This piece hands over from the light spring of a riveting clamp to the heavy one. It slides 20 mm on a ground rod of 19.96 mm. The clamp tube round it has a bore of 50 mm that narrows to 48 mm towards the rear; that shoulder is the datum, and the heavy spring's 8 kN preload holds the piece against it. The light spring, 36 mm inside and 44 mm outside, presses from behind at the shoulder's height. The heavy spring, 26 mm inside and 49 mm outside, must be 166.5 mm long, and its far seat is 172.5 mm in front of the shoulder. A second cup, with an end of 25 mm outside and 20 mm bore, comes from behind; after 20 mm it is 10 mm behind the shoulder and must find a stop there. From then on it passes 8 to 13 kN per rivet, and 14.4 kN at an overload. 400 a year.

The heavy spring leaves 6 mm for a flange, which is 49.8 mm across to slide into the 50 mm bore. Its rear edge has a chamfer of only 0.1 mm, because the shoulder is just 1 mm wide. About 120 mm² bear there, so the 8 kN preload gives 66 MPa.

Towards the rear a pilot of 35 mm centres the light spring, and a sleeve of 25 mm reaches 10 mm back to meet the other cup. Its end has about 142 mm² after the chamfers, or 101 MPa at 14.4 kN. Towards the front a 25 mm pilot, 15 mm long with a tapered end, centres the heavy spring.

The sleeve's end is struck at every rivet and the bore slides on the rod, so the piece is turned from 42CrMo4 bar and hardened, and the bore is ground.

CAD program (CadQuery, mm):

```python
"""Front cup. The sleeve's rear end lies on z = 0 and z points to the front, so the clamp tube's shoulder is at z = 10.
Names that end in _Z are heights in the whole spindle, where this piece begins at 463."""

import cadquery as cq

LIGHT_TRAVEL = 20
EDGE = 0.5
HOLDER_D = 20
CLAMP_SPRING_BORE = 50
CUP_D = 25
CUP_Z = 414
CUP_FLANGE_T = 4
CUP_PILOT_D = 35
CUP_PILOT_L = 4
CUP_SLEEVE_L = 25
LIGHT_FITTED = 55
FRONT_CUP_T = 6
HEAVY_PILOT_L = 15
HEAVY_LEAD_IN = 3
LIGHT_Z = CUP_Z + CUP_FLANGE_T
SHOULDER_Z = LIGHT_Z + LIGHT_FITTED
HEAVY_Z = SHOULDER_Z + FRONT_CUP_T

FRONT_CUP_Z, FRONT_CUP_END_Z = LIGHT_Z + CUP_SLEEVE_L + LIGHT_TRAVEL, HEAVY_Z + HEAVY_PILOT_L

# Heights over the sleeve's rear end
shoulder = SHOULDER_Z - FRONT_CUP_Z
pilot = shoulder - CUP_PILOT_L
front = HEAVY_Z - FRONT_CUP_Z
end = FRONT_CUP_END_Z - FRONT_CUP_Z

sleeve_r = CUP_D / 2
pilot_r = CUP_PILOT_D / 2
flange_r = (CLAMP_SPRING_BORE - 0.2) / 2
bore_r = HOLDER_D / 2

# The half section, up the outside and back down the bore
half_section = [
    (sleeve_r - 0.2, 0),
    (sleeve_r, 0.2),
    (sleeve_r, pilot),
    (pilot_r - EDGE, pilot),
    (pilot_r, pilot + EDGE),
    (pilot_r, shoulder),
    (flange_r - 0.1, shoulder),
    (flange_r, shoulder + 0.1),
    (flange_r, front - 0.3),
    (flange_r - 0.3, front),
    (sleeve_r, front),
    (sleeve_r, end - HEAVY_LEAD_IN),
    (sleeve_r - 1, end),
    (bore_r + 0.3, end),
    (bore_r, end - 0.3),
    (bore_r, 0.3),
    (bore_r + 0.3, 0),
]

result = (
    cq.Workplane("XZ")
    .polyline(half_section)
    .close()
    .revolve(360, (0, 0, 0), (0, 1, 0))
)
```
